Please seal the lid of an electronics box that rides on a robot through dripping pipes and is hosed down afterwards. The lid comes off for service, and the seal should come off with it undamaged.

The lid is a flat sheet, 320 × 220 mm. Below it lies a flat frame with an opening of 291 × 191 mm, corners 2 mm. Ten M4 screws hold the lid, at ±51 and ±153 mm along and ±103 mm across from the middle, and at ±153 mm on the middle line. Their threads go right through the frame into the box, and the screws go in with thread lock, which seals them. Round each screw a metal spacer, 8 mm across and 2 mm high, is fixed to the lid and sets the gap. The 2 mm lid must not bow between screws, which are up to 103 mm apart. Twelve a year.

With up to 103 mm between screws, a hard rubber would lift the thin lid midway. Closed-cell foam seals with little force. A sheet of 3 mm is squeezed by a third when the lid meets its spacers, and tightening harder cannot crush it.

The ring is cut by laser in one piece, since a die would not pay for twelve a year and butted strips would leak at the corners. Outside it stays 0.5 mm within the lid, so it does not stick out. Inside it follows the frame's opening, which makes it 14 mm wide.

The screws pass through it, so the line that seals runs inside them, where 3.6 mm of foam remain beside each hole. The foam cannot stop water that runs down a screw's own hole, since the thread opens into the box. The thread lock shuts that way, so it must be renewed whenever the lid goes back on. The holes are 7.7 mm, a little under the spacers' 8 mm: they grip them and place the ring while it is glued to the lid.

The part in CadQuery (millimetres):

```python
"""Cover gasket."""

import cadquery as cq

GASKET_T = 3
DOOR_STOP_D = 8
BOX_W = 320
BOX_Y = (70, 290)
BOX_T = 1.5
BOX_RIM_W = 13
COVER_SCREW_IN = 7

BOX_L = BOX_Y[1] - BOX_Y[0]
COVER_SCREWS = [(i / 3 * (BOX_W / 2 - COVER_SCREW_IN), j * (BOX_L / 2 - COVER_SCREW_IN)) for i in (-3, -1, 1, 3) for j in (-1, 0, 1) if j or abs(i) == 3]
BOX_MOUTH = (BOX_W - 2 * (BOX_T + BOX_RIM_W), BOX_L - 2 * (BOX_T + BOX_RIM_W), 2)


def rounded_plate(w, l, r):
    return cq.Workplane("XY").rect(w, l).extrude(GASKET_T).edges("|Z").fillet(r)


result = (
    rounded_plate(BOX_W - 1, BOX_L - 1, 2)
    .cut(rounded_plate(*BOX_MOUTH))
    .faces(">Z")
    .workplane(origin=(0, 0, 0))
    .pushPoints(COVER_SCREWS)
    .hole(DOOR_STOP_D - 0.3)
)
```
